The left tail panel of a model glider is an open wooden frame, 4 mm thick, and needs an airtight skin on both faces. Take the hinge line's root end as datum: the panel is 241 mm long, and its straight leading edge runs from 76 mm ahead at the root to 37.5 mm ahead at 200 mm out, rounded to 1.5 mm. Beyond that the tip curves back to the hinge, which sweeps aft 3.5°. On the upper face a reinforcing patch, bonded to bare wood, covers the first 17 mm from 34 to 70 mm ahead. On the lower face a mount covers the first 4 mm or so. The skin sees 25 m/s of air, sun and up to 60 °C. It sits far behind the balance point, so grams count. 500 are made each year.

Mass at the tail decides the material: 0.05 mm polyester film over both faces weighs about 2 g. It has heat-set adhesive on its back, is cut flat and is ironed on.

One sheet covers both faces. It folds round the leading edge, so no seam faces the wind there. That works only where the edge is straight, so the fold runs from 5 to 196 mm out. A flat sheet can't follow the curved tip without creasing, so there, and along the hinge, each face stops 1.5 mm inside the outline, on flat wood.

At the root the upper face starts 0.5 mm from the joint, with a notch that clears the patch by about 0.1 mm, so the patch bonds to wood and not to film. The lower face starts 4.5 mm out, beside the mount.

The part in FreeCAD (millimetres):

```python
"""Left tail film."""

import math

import FreeCAD as App
import Part
from FreeCAD import Vector

GLUE = 0.125
FILM = 0.05  # iron-on polyester covering
HINGE_GAP = 0.5
TAIL_SWEEP = 3.5
TAIL_THICK, TAIL_LENGTH, TAIL_ROOT = 4, 241, 76
TAIL_TIP = [(200, 37.5), (218, 30), (233, 15.5), (240, -2)]
BANDAGE_HALF = 17
BANDAGE_Y = (34, 70)
TAIL_FILM_FROM, TAIL_ROUND = {"inner": 0.5, "outer": 4.5}, 1.5  # upper face from the root joint, lower face beside the mount; the edge's rounding


def tan(angle):
    return math.tan(math.radians(angle))


def tail_hinge_y(x):
    return -x * tan(TAIL_SWEEP) + HINGE_GAP / 2


def tail_nose_y(x):
    return TAIL_ROOT + (TAIL_TIP[0][1] - TAIL_ROOT) * x / TAIL_TIP[0][0]


def tail_nose():
    """Leading edge and tip, from beyond the root round to the hinge."""
    start = Vector(-5, tail_nose_y(-5), 0)
    tip = [Vector(x, y, 0) for x, y in TAIL_TIP]
    end = Vector(TAIL_LENGTH, tail_hinge_y(TAIL_LENGTH), 0)
    spline = Part.BSplineCurve()
    spline.interpolate(Points=tip + [end], InitialTangent=(tip[0] - start).normalize(), FinalTangent=Vector(0, -1, 0))
    return [Part.LineSegment(start, tip[0]).toShape(), spline.toShape()]


def tail_outline():
    nose_start = Vector(-5, tail_nose_y(-5), 0)
    hinge_start = Vector(-5, tail_hinge_y(-5), 0)
    hinge_end = Vector(TAIL_LENGTH, tail_hinge_y(TAIL_LENGTH), 0)
    back = [
        Part.LineSegment(hinge_end, hinge_start).toShape(),
        Part.LineSegment(hinge_start, nose_start).toShape(),
    ]
    return Part.Face(Part.Wire(tail_nose() + back))


TAIL_NOSE_SWEEP = math.degrees(math.atan((TAIL_ROOT - TAIL_TIP[0][1]) / TAIL_TIP[0][0]))
TAIL_NOSE = App.Placement(Vector(0, TAIL_ROOT, 0), App.Rotation(Vector(0, 0, 1), -TAIL_NOSE_SWEEP)) * App.Placement(
    Vector(0, -TAIL_ROUND, 0), App.Rotation()
)  # x along the line where the rounding starts
TAIL_WRAP = (TAIL_FILM_FROM["outer"] + 0.5, TAIL_TIP[0][0])


def tail_film_outline(face, z):
    """The covered area of one face, as a block TAIL_THICK high from z."""
    area = tail_outline().makeOffset2D(-TAIL_ROUND)
    film = area.translated(Vector(0, 0, z)).extrude(Vector(0, 0, TAIL_THICK))
    film = film.cut(Part.makeBox(20, 200, TAIL_THICK, Vector(TAIL_FILM_FROM[face] - 20, -100, z)))
    if face == "inner":  # the upper face, clear of the patch
        width = BANDAGE_Y[1] - BANDAGE_Y[0] + 2 * GLUE
        corner = Vector(BANDAGE_HALF + GLUE - 40, BANDAGE_Y[0] - GLUE, z)
        film = film.cut(Part.makeBox(40, width, TAIL_THICK, corner))
    return film


def rounded_bar(grow):
    """Bar along the leading edge, rounded at the nose."""
    bar = Part.makeBox(
        TAIL_LENGTH + 50,
        2 * (TAIL_ROOT + grow),
        TAIL_THICK + 2 * grow,
        Vector(-20, TAIL_ROUND - 2 * TAIL_ROOT - grow, -TAIL_THICK - grow),
    )
    edges = [e for e in bar.Edges if e.Length > TAIL_LENGTH and e.CenterOfMass.y > 0]
    return bar.makeFillet(TAIL_ROUND + grow, edges)


def make_right_tail_film():
    """One sheet covers both faces and the leading edge between them."""
    film = rounded_bar(FILM).cut(rounded_bar(0)).transformed(TAIL_NOSE.toMatrix())
    for face, z in (("inner", -TAIL_THICK / 2), ("outer", -TAIL_THICK * 3 / 2)):
        size = 3 * TAIL_LENGTH
        waste = Part.makeBox(size, size, TAIL_THICK, Vector(-size / 2, -size / 2, z))
        waste = waste.cut(tail_film_outline(face, z))
        wrap = Part.makeBox(TAIL_WRAP[1] - TAIL_WRAP[0], TAIL_THICK, TAIL_THICK, Vector(TAIL_WRAP[0], -0.5, z))
        waste = waste.cut(wrap.transformed(TAIL_NOSE.toMatrix()))
        film = film.cut(waste)
    return film.removeSplitter()


result = make_right_tail_film().mirror(Vector(0, 0, 0), Vector(1, 0, 0))
Part.show(result)
```
